This part keeps grease away from four cables that run through a robot's hollow forearm joint. It turns with the forearm, at up to 34 rpm and ±200°. The cables inside fill a circle of 35 mm.

Distances run back from the forearm's seat face, where the reducer begins:

- ahead of the face, the forearm offers a 45 mm bore, 22 long, to hold the part
- behind it comes the reducer's 56 mm hole
- from 76 to 124 a sleeve of 47 mm bore spins at up to 1,280 rpm, and must not be touched
- a lip seal for a 45 mm shaft sits in the elbow from 148 to 155
- a fixed cable gland begins at 164

The forearm is pushed into the elbow with this part already fitted, so its free end enters the seal blind. Quantity: 400 a year.

The seal and the forearm's bore both ask for 45 mm, so this is a plain tube with one collar, turned from S355 tube. At 34 rpm the seal's lip runs at only 0.08 m/s, and I don't harden the surface.

The front 20 mm is 0.06 oversize and is pressed into the forearm, up to a collar of 50 by 4 that still clears the reducer's 56 hole. The press needs no screws in a place that nobody can reach.

The tube ends at 160, 4 short of the gland. It keeps its full diameter to 156, which is 1 past the seal, and then drops by 1.75 mm a side over the last 4 to lead it into the lip. That makes the end 41.5 across, the most that seal makers allow on a 45 shaft. A drop of 1 a side would leave it 43 across, 1.5 too much for a blind entry: a lip that is met off centre could be cut. Beside the spinning sleeve 1 mm is left all round. A bore of 37 clears the cables and leaves a 4 mm wall. Its rims are bevelled by 1.5 for the cables' sake.

CAD program (CadQuery, mm):

```python
"""Forearm tube."""

import cadquery as cq

LEAD_IN = 0.8
TUBE_4 = (37, 45, 50, 20, 180, 0.06)


def tube_profile(sizes):
    """A cable tube: pressed in up to its collar; a lip seal runs on the far end"""
    bore, outside, collar, seat, length, interference = sizes
    r, tight, top = outside / 2, (outside + interference) / 2, length - seat
    return [(bore / 2, 1.5 - seat), (bore / 2 + 1.5, -seat), (tight - LEAD_IN, -seat), (tight, 2 - seat), (tight, 0), (collar / 2, 0), (collar / 2, 4), (r, 4), (r, top - 4), (r - 1.75, top),
            (bore / 2 + 1.5, top), (bore / 2, top - 1.5)]


result = (
    cq.Workplane("XZ")
    .polyline(tube_profile(TUBE_4))
    .close()
    .revolve(360, (0, 0, 0), (0, 1, 0))
)
```
